We need the turning column of a small robot arm, 300 a year. It rides on the base and carries the shoulder.

Datum: base axis x = y = 0, bench z = 0, y across.

- Base top: z = 180.
- Base gear ring: 110 diameter, seated at z = 188, twelve M4 on 102. Above it come a 47 × 7 bearing and a 43 × 2 tube flange.
- Shoulder axis: x = 42, z = 340. Its gear lies on +y: 85 diameter, face at y = 60, twelve M4 on 77, then a 30 × 7 bearing and a 25 × 3 seal.
- Upper arm hub: 95 wide, 125 across, fitted from -y.
- Shoulder motor: 60 square, 114 long, centred at x = -16, z = 243.6, plate on y = 66. Its belt runs on +y, beyond the plate.
- Cables: twelve come up the base axis, 16 × 12 together, and leave to -y under the motor, flattening to 24 × 8.
- A separate side part closes -y; a cover closes +y at y = 66.

Peak torques are 137 N m at the base and 157 N m at the shoulder. In a crash, an 18 mm stop on -x, at radius 114, z = 180 to 188, meets it near ±171° with 12 kN. Expect oil mist.

Two gear seats at right angles, a motor and a hollow for cables call for one stiff housing. At 300 a year I sand cast it in A356, with walls of about 4.5 mm, and mill the seats. The skirt and the +y cheek are one piece, so that both gears sit in the same casting.

The -y side stays open, and the hub slides in from there. The cheek's face at y = 48.5 leaves 1 mm beside it. The joint face for the side part lies at y = -48.5, with four M5 and two dowels. The base gear is wider than that, so its seat runs on as a tongue to y = -59.

A window of 67 × 64 lets the motor in from the belt side.

A lug at the front meets the stop. It reaches radius 116, past the stop's middle, and widens from 16 to 24 mm at its root. There 12 kN on a 13.4 mm lever gives about 130 MPa, below the usual 165 MPa yield of heat-treated A356.

CAD program (build123d, mm):

```python
"""Turret."""

import math
from collections import namedtuple
from functools import cache
from build123d import *

J2_X, J2_Z = 42, 340
DRAFT = math.tan(math.radians(1.2))
STOCK = 2  # on machined faces. The castings are drawn with sharp inside corners, which the pattern maker fillets to R3
WALL = 4.5
LEAD_IN = 0.5
THREAD = {3: 0.5, 4: 0.7, 5: 0.8, 6: 1, 8: 1.25, 10: 1.5, 12: 1}  # pitches; that of M12 is fine
TAP_DRILL = {3: 2.5, 4: 3.3, 5: 4.2, 6: 5, 8: 6.8, 10: 8.5, 12: 11}
CLEAR = {3: 3.4, 4: 4.5, 5: 5.5}
NOTCH_RUN = 8  # of counterbores that are open toward an edge; this part has none
MARK, MARK_RUN = 3.2, 4  # each axis has a zero mark on both sides of its seam; a pin of 3 lies in the two when they are in line
DOWEL, DOWEL_LENGTH = 5, 12
Reducer = namedtuple("Reducer", "d length ring outer_pcd spline_d inner_pcd cup screw bore")
SIZE_25 = Reducer(110, 37, 17, 102, 85, 77, 63, 4, 11)
Bearing = namedtuple("Bearing", "bore d width")
B684, B698, B6800, B6903, B6805, B6807, B6810, B6706 = (Bearing(*b) for b in ((4, 9, 4), (8, 19, 6), (10, 19, 5), (17, 30, 7), (25, 37, 7), (35, 47, 7), (50, 65, 7), (30, 37, 4)))
FRONT_BEARINGS = {1: B6807, 2: B6903, 3: B6903, 4: B6805}
INPUT_SEALS = {1: Bearing(35, 42, 4), 2: Bearing(17, 25, 3), 3: Bearing(17, 25, 3), 4: Bearing(25, 32, 4)}
SEAL_GAP, SEAL_STOP, SEAL_BOSS = 0.5, 1, 9  # between bearing and seal; the rim that the seal stops on; how much wider its boss is
SEAL_WALL = {n: FRONT_BEARINGS[n].width + SEAL_GAP + seal.width + SEAL_STOP for n, seal in INPUT_SEALS.items()}
SPLINE_WALL = 9  # under the screws of each circular spline
END_PLAY = 0.3  # between an input shaft's rear bearing and the floor of its seat
TUBE_FLANGE, SHOULDER = {1: 2, 4: 7}, 2  # the cable tubes' pressed flanges; the shoulders behind the bearings
GRIP = 0.02
DRUM_R = 100
J1_FACE = 151
J1_MARK = 150  # round the drum
TURRET_Z, SKIRT_Z, CONE_R, CONE_Z = 182, 204, 64, 243
LUG_R, LUG_W, LUG_Z, LUG_ROOT, LUG_FLARE = 116, 16, 193, 24, 9
SHOULDER_R = 62.5
TURRET_PAD = 48.5
TURRET_GAP = 53
TURRET_WEB = 57.5
TURRET_RIM = 66
TURRET_OUTLINE = [(-57, 170, 5), (58, 170, 5), (163, 228, -100), (J2_X, J2_Z, SHOULDER_R), (206, 212, 268)]
TURRET_FORK = [(-76, 285, 5), (9, 266, -14), (50, 275, 20), (92, 233, 5), (122, 233, 5), (122, 415, 5), (-76, 415, 5)]
TURRET_COVER_SCREWS = [(-68, 193), (68, 193), (79, 291), (76.5, 386), (-11, 364), (-41.5, 298)]
TURRET_CHEEK_SCREWS = [(-81.5, 194), (81.5, 194), (53, 238), (-46, 272)]
TURRET_DOWELS = [(54, 213), (-53, 213)]
TONGUE_X, TONGUE_Y, TONGUE_Z, SILL_Z = 38, -59, 197, 202  # the seat of the J1 reducer runs on into a pocket of the side part on -y, which closes on a sill above it
J2_FACE = 60
J2_CENTRES = 112.5
J2_BELT_ANGLE = 31
J2_MOTOR = (J2_X - J2_CENTRES * math.sin(math.radians(J2_BELT_ANGLE)), J2_Z - J2_CENTRES * math.cos(math.radians(J2_BELT_ANGLE)))
J2_PLATE_SCREWS = [(43, 6), (43, -26), (-20, -39), (6, -39)]  # from the motor
X, Y, Z = Vector(1, 0, 0), Vector(0, 1, 0), Vector(0, 0, 1)


def facing(at, way):
    """A plane that looks along way; its x is the piece's x where it can be."""
    return Plane(at, x_dir=Y if abs(Vector(way).X) > 0.5 else X, z_dir=way)


def polar(r, angle):
    return r * math.cos(math.radians(angle)), r * math.sin(math.radians(angle))


def evenly(count, first=0):
    return [first + k * 360 / count for k in range(count)]


def circle_of(at, way, pcd, angles):
    return [facing(at, way).from_local_coords(polar(pcd / 2, a)) for a in angles]


def on_side(y, points, about=(0, 0)):
    return [Vector(about[0] + x, y, about[1] + z) for x, z in points]


def taut(circles, y=0, grow=0):
    """The outline round circles, anticlockwise, across the arm at y."""
    circles = [(x, z, r + grow) for x, z, r in circles]
    after = circles[1:] + circles[:1]
    normals = [math.atan2(b[1] - a[1], b[0] - a[0]) - math.acos((a[2] - b[2]) / math.dist(a[:2], b[:2])) for a, b in zip(circles, after)]
    point = lambda c, a: Vector(c[0] + c[2] * math.cos(a), y, c[1] + c[2] * math.sin(a))
    edges = []
    for k, (this, that) in enumerate(zip(circles, after)):
        come, go = normals[k - 1], normals[k]
        sweep = (go - come) % math.tau if this[2] > 0 else -((come - go) % math.tau)
        edges += [Edge.make_three_point_arc(point(this, come), point(this, come + sweep / 2), point(this, go)), Edge.make_line(point(this, go), point(that, go))]
    return Wire(edges)


def oblong(x0, x1, z0, z1, r=5):
    return [(x0 + r, z0 + r, r), (x1 - r, z0 + r, r), (x1 - r, z1 - r, r), (x0 + r, z1 - r, r)]


def drafted(circles, y0, y1, true_at=0, grow=0, slope=DRAFT):
    """An outline drawn across the arm from y0 to y1. It has its size at true_at, and narrows away from the parting in the middle."""
    levels = [y0, 0, y1] if y0 * y1 < 0 else [y0, y1]
    return Solid.make_loft([taut(circles, y, grow - (abs(y) - abs(true_at)) * slope) for y in levels], ruled=True)


def hollow(circles, y0, y1, grow=0):
    """A pocket with its floor at y0, which widens toward its mouth at y1."""
    return Solid.make_loft([taut(circles, y0, grow), taut(circles, y1, grow + abs(y1 - y0) * 2 * DRAFT)], ruled=True)


def rod(at, way, d, length):
    return Solid.make_cylinder(d / 2, length, facing(at, way))


def boss(xz, d, top, root):
    """A round boss across the arm, d wide at its top and drafted toward its root."""
    return Solid.make_cone(d / 2, d / 2 + abs(root - top) * 2 * DRAFT, abs(root - top), facing((xz[0], top, xz[1]), Y * math.copysign(1, root - top)))


def block(x0, x1, y0, y1, z0, z1):
    (x0, x1), (y0, y1), (z0, z1) = sorted((x0, x1)), sorted((y0, y1)), sorted((z0, z1))
    return Solid.make_box(x1 - x0, y1 - y0, z1 - z0, Plane((x0, y0, z0)))


def slice_of(y0, y1):
    return block(-400, 400, y0, y1, -400, 500)


def turned(profile, plane=Plane.XY):
    """A profile of (radius, height), revolved about the plane's z."""
    return Solid.revolve(Face(Wire.make_polygon([(r, 0, z) for r, z in profile])), 360, Axis.Z).moved(plane.location)


def join(*solids):
    add(list(solids))


def take(*solids):
    add(list(solids), mode=Mode.SUBTRACT)


def keep(solid):
    add(solid, mode=Mode.INTERSECT)


Cut = namedtuple("Cut", "kind way points d depth over more", defaults=(0, 0, 0, None))


def faced(at, way, islands=()):
    """All above a plane goes, but for islands: (centre, width, height, corner radius)."""
    return Cut("face", Vector(way), [Vector(at)], over=STOCK, more=islands)


def bored(at, way, d, depth, fit=True):
    """A seat with its lead-in, or a plain bore."""
    return Cut("seat" if fit else "bore", Vector(way), [Vector(at)], d, depth)


def sunk(points, way, d, over=STOCK, island=None):
    """Counterbores and spot faces, given by their floors; island is the diameter of a boss that stays in the middle."""
    return Cut("bore", Vector(way), [Vector(p) for p in points], d, 0, over, island)


def drilled(points, way, d, depth):
    return Cut("drill", Vector(way), [Vector(p) for p in points], d, depth)


def tapped(points, way, size, depth, through=False):
    return Cut("tap", Vector(way), [Vector(p) for p in points], size, depth, more=through)


def reamed(points, way, d, depth):
    return Cut("ream", Vector(way), [Vector(p) for p in points], d, depth)


def drill_depth(cut):
    """How deep the drill's full diameter goes."""
    if cut.kind == "tap":
        return cut.depth + (2 * THREAD[cut.d] + 0.5 if cut.more else 2 * THREAD[cut.d])
    return cut.depth + (0.8 if cut.kind == "ream" else 0.5)


def drill_size(cut):
    return {"tap": TAP_DRILL.get(cut.d), "ream": round(cut.d - 0.2, 1) if cut.d < 13 else cut.d - 0.25, "drill": cut.d}[cut.kind]


def slab(plane, w, h, r, height):
    with BuildSketch(plane) as shape:
        Circle(r) if 2 * r >= w == h else SlotOverall(w, h) if 2 * r >= h else RectangleRounded(w, h, r)
    return Solid.extrude(shape.sketch.face(), plane.z_dir * height)


def removed(cut, at):
    """The metal that a feature takes at one of its points."""
    plane, r = facing(at, cut.way), cut.d / 2
    if cut.kind == "face":
        everything = slab(plane, 900, 900, 1, 60)
        return everything.cut(*[slab(facing(Vector(c), cut.way), w, h, radius, 60) for c, w, h, radius in cut.more]) if cut.more else everything
    if cut.kind == "pocket":
        return slab(plane, *cut.more, cut.over + 1)
    if cut.kind == "notch":
        out = cut.more[cut.points.index(at)]
        return slab(Plane(at + out * NOTCH_RUN / 2, x_dir=out, z_dir=cut.way), cut.d + NOTCH_RUN, cut.d, r, cut.over + 1)
    if cut.kind == "seat":
        return turned([(0, 0), (r + LEAD_IN, 0), (r, -LEAD_IN), (r, -cut.depth), (0, -cut.depth)], plane)
    if cut.kind == "groove":
        radius, first, last = cut.more
        with BuildSketch(plane) as groove_:
            SlotArc(Edge.make_circle(radius, start_angle=0, end_angle=last - first), cut.d, rotation=first)
        return Solid.extrude(groove_.sketch.face(), cut.way * (cut.over + 1))
    if cut.kind == "bore" and cut.more:
        return turned([(cut.more / 2, 0), (r, 0), (r, cut.over + 1), (cut.more / 2, cut.over + 1)], plane)
    if cut.kind in ("bore", "spot"):
        return rod(at - cut.way * cut.depth, cut.way, cut.d, cut.depth + cut.over + (cut.over > 0))
    if cut.kind == "countersink":
        return turned([(0, 0), (r, 0), (0, -r)], plane)
    core, deep = drill_size(cut) / 2, drill_depth(cut)
    tip = [(core, -deep), (0, -deep - core * math.tan(math.radians(31)))]
    if cut.kind == "drill":
        return turned([(0, 0), (r, 0), *tip], plane)
    full = cut.depth + (2 * THREAD[cut.d] if cut.kind == "tap" and cut.more else 0)
    mouth = [(r + 0.3, 0), (r, -0.3)] if cut.kind == "ream" else [(r, 0)]
    return turned([(0, 0), *mouth, (r, -full), (core, -full), *tip], plane)


def machine(cuts):
    for cut in cuts:
        take(*[removed(cut, at) for at in cut.points])


RING_ANGLES = evenly(12, 15)


def spline_seat(n, at, way, unit, depth):
    """The seats of a circular spline, of the input shaft's front bearing and of its seal, all bored from the gear's side. way looks toward the pulley."""
    at, bearing, seal = Vector(at), FRONT_BEARINGS[n], INPUT_SEALS[n]
    return [bored(at - way * depth, -way, unit.spline_d, depth),
            bored(at, -way, bearing.d, bearing.width),
            bored(at + way * bearing.width, -way, seal.d, SEAL_GAP + seal.width),
            bored(at + way * (SEAL_WALL[n] - SEAL_STOP), -way, seal.d - 3, SEAL_STOP + STOCK + 0.5, fit=False)]


def spline_screws(n, at, way, unit, d):
    """The face under the screws of a circular spline, d across, round the seal's boss."""
    seat = Vector(at) + way * SPLINE_WALL
    return [sunk([seat], way, d, SEAL_WALL[n] - SPLINE_WALL + STOCK, INPUT_SEALS[n].d + SEAL_BOSS),
            drilled(circle_of(seat, way, unit.inner_pcd, RING_ANGLES), way, CLEAR[unit.screw], SPLINE_WALL)]


def spline_boss(n, xz, face, unit, root):
    """The cast bosses behind the shoulder's circular spline."""
    return [boss(xz, unit.spline_d + 2 * unit.screw + 5, face + SPLINE_WALL + STOCK, root), boss(xz, INPUT_SEALS[n].d + SEAL_BOSS + 2 * STOCK, face + SEAL_WALL[n] + STOCK, root)]


def ring_seat(at, way, unit, depth, wall):
    """The seat of a reducer's outer ring, with its floor at at, on a wall that its screws go through."""
    at = Vector(at)
    return [bored(at + way * depth, way, unit.d, depth),
            tapped(circle_of(at, way, unit.outer_pcd, RING_ANGLES), way, unit.screw, wall, through=True)]


def rear_seat(at, way, bearing, flange=0):
    """The seat of an input shaft's rear bearing; behind it a relief, or the seat of a cable tube's flange."""
    depth = bearing.width if flange else bearing.width + END_PLAY
    behind_it = Vector(at) - way * depth
    return [bored(at, way, bearing.d, depth),
            bored(behind_it, way, bearing.d - 2 * SHOULDER, flange + 0.4) if flange else bored(behind_it, way, bearing.d - 5, 0.7, fit=False)]


J1_RING = J1_FACE + SIZE_25.length
J2_AXIS = (J2_X, J2_Z)


def skirt(inset=0):
    return turned([(0, TURRET_Z - 8), (DRUM_R - inset, TURRET_Z - 8), (DRUM_R - inset, SKIRT_Z - inset / 2), (CONE_R - 8 - inset, CONE_Z + 8.5 - inset / 2), (0, CONE_Z + 8.5 - inset / 2)])


def cheek_pocket(outline, s, web, rim, screws, bosses, floor, ceiling=500):
    """The pocket in the outer face of a cheek on side s: inside the rim, round the cover's lugs and other bosses."""
    with BuildPart() as pocket:
        join(hollow(outline, s * web, s * (rim + 6), -8))
        keep(hollow(oblong(-200, 200, floor, ceiling), s * web, s * (rim + 6)))
        take(*[boss(p, 11, s * (rim + 7), s * (web - 1)) for p in screws])
        take(*bosses)
    return pocket.part


def turret_outer(y0, y1):
    with BuildPart() as outer:
        join(drafted(TURRET_OUTLINE, y0, y1, TURRET_RIM), skirt() & slice_of(y0, y1))
        keep(drafted(oblong(-130, 130, TURRET_Z - STOCK + 0.5, 420), y0 - 1, y1 + 1, TURRET_RIM))
    return outer.part


def turret_fork(s):
    """The gap between the cheeks, with the boss of the cheek on side s."""
    with BuildPart() as fork:
        join(drafted(TURRET_FORK, -TURRET_GAP, TURRET_GAP, slope=0))
        take(rod((J2_X, s * (TURRET_PAD - STOCK), J2_Z), s * Y, 2 * SHOULDER_R - 1, 10))
    return fork.part


POCKET_OUTLINE = [(-50, 182, 12), (51, 182, 12), *TURRET_OUTLINE[2:]]


@cache
def turret_skin():
    rim, x, z = TURRET_RIM + STOCK, *J2_MOTOR
    with BuildPart() as skin:
        join(turret_outer(-rim, rim))
        with BuildSketch(Plane.XY.offset(TURRET_Z - 5)):  # J1 stop lug, flared at its root
            half = [(DRUM_R - 8, LUG_ROOT / 2), (DRUM_R - 1, LUG_ROOT / 2), (DRUM_R - 1 + LUG_FLARE, LUG_W / 2), (LUG_R + 1, LUG_W / 2)]
            Polygon(*[(x_, -y) for x_, y in half], *half[::-1], align=None)
        lug = extrude(amount=25, mode=Mode.PRIVATE)
        join(lug & drafted([(DRUM_R - 6, TURRET_Z, 2), (LUG_R - 2, TURRET_Z, 2), (LUG_R - 3, LUG_Z - 3, 3), (DRUM_R - 6, LUG_Z + 1, 2)], -LUG_ROOT, LUG_ROOT))
        pad = hollow(oblong(x - 37, x + 50, z - 50, z + 36, 9), rim + 7, TURRET_WEB - 1)
        corner = hollow(oblong(J2_X + 24, J2_X + 70, z + 10, J2_Z), rim + 7, TURRET_WEB - 1)  # no thin sand between the boss and the rim
        take(cheek_pocket(POCKET_OUTLINE, 1, TURRET_WEB, rim, TURRET_COVER_SCREWS, [boss(J2_AXIS, 112, rim + 7, TURRET_WEB - 1), pad, corner], z + 20, J2_Z - 16))
        join(*spline_boss(2, J2_AXIS, J2_FACE, SIZE_25, TURRET_RIM))
    return skin.part


@cache
def turret_void():
    near, (x, z) = -TURRET_PAD - STOCK, J2_MOTOR
    with BuildPart() as void:
        join(drafted(POCKET_OUTLINE, near - 1, TURRET_WEB, TURRET_RIM, -WALL), skirt(WALL + 1) & slice_of(near + 10, -near - 4))
        keep(block(-200, 200, -200, 200, TURRET_Z + 5, 300))
        take(drafted(TURRET_FORK, -80, 80, 0, WALL - 0.5, 0))
        take(*[boss(p, 12, near - 2, near + 17) for p in TURRET_CHEEK_SCREWS + TURRET_DOWELS])
        join(drafted(oblong(x - 32, x + 35, z - 32, z + 32, 6), TURRET_GAP + WALL - 1, 90, slope=0))  # window for the J2 motor
        join(slice_of(-120, near), turret_fork(1))
        take(turned([(0, 170), (SIZE_25.d / 2 + 5, 170), (SIZE_25.d / 2 + 5, TONGUE_Z), (29, TONGUE_Z), (26, TONGUE_Z + 2.6), (0, TONGUE_Z + 2.6)]) & slice_of(near, 100))
        take(block(-TONGUE_X - STOCK, TONGUE_X + STOCK, near, TONGUE_Y - STOCK, 170, TONGUE_Z + STOCK), block(-TONGUE_X - 8, TONGUE_X + 8, near, -TURRET_PAD + WALL, 170, SILL_Z))
        join(block(-20, 20, -35, 0, J1_RING + B6807.width + TUBE_FLANGE[1] + 0.4, SILL_Z))  # way for the harness under the J2 motor
        join(rod((0, 0, 150), Z, SIZE_25.d - 2 * STOCK, J1_RING - STOCK - 150), rod((0, 0, 150), Z, B6807.bore, 52))
        join(rod((J2_X, 0, J2_Z), Y, SIZE_25.spline_d - 2 * STOCK, J2_FACE - STOCK), rod((J2_X, 0, J2_Z), Y, B6903.bore + 1, 100))
    return void.part


TURRET_CUTS = [
    faced((0, 0, TURRET_Z), -Z),
    *ring_seat((0, 0, J1_RING), -Z, SIZE_25, J1_RING - TURRET_Z, TONGUE_Z - J1_RING),
    *rear_seat((0, 0, J1_RING), -Z, B6807, TUBE_FLANGE[1]),
    sunk([(*polar(DRUM_R, J1_MARK), TURRET_Z + MARK_RUN)], -Z, MARK, MARK_RUN),
    faced((0, TONGUE_Y, 0), -Y),
    faced((0, -TURRET_PAD, 0), -Y, [((0, -TURRET_PAD, TONGUE_Z - 20), 2 * TONGUE_X, 40, 4)]),
    sunk([(J2_X, TURRET_PAD, J2_Z)], -Y, 2 * SHOULDER_R + 2),
    tapped(on_side(-TURRET_PAD, TURRET_CHEEK_SCREWS), -Y, 5, 10.5),
    reamed(on_side(-TURRET_PAD, TURRET_DOWELS), -Y, DOWEL - GRIP, DOWEL_LENGTH / 2),
    faced((0, J2_FACE + SEAL_WALL[2], 0), Y),
    *spline_screws(2, (J2_X, J2_FACE, J2_Z), Y, SIZE_25, SIZE_25.spline_d + 13),
    faced((0, TURRET_RIM, 0), Y, [((J2_X, TURRET_RIM, J2_Z), 94, 94, 47)]),
    *spline_seat(2, (J2_X, J2_FACE, J2_Z), Y, SIZE_25, J2_FACE - TURRET_PAD),
    tapped(on_side(TURRET_RIM, TURRET_COVER_SCREWS), Y, 4, 7.5),
    sunk([(J2_X + SHOULDER_R, TURRET_PAD + MARK_RUN, J2_Z)], -Y, MARK, MARK_RUN),
    tapped(on_side(TURRET_RIM, J2_PLATE_SCREWS, J2_MOTOR), Y, 4, TURRET_RIM - TURRET_WEB, through=True),
]

with BuildPart() as turret:
    join(turret_skin())
    take(turret_void())
    machine(TURRET_CUTS)

result = turret.part
```
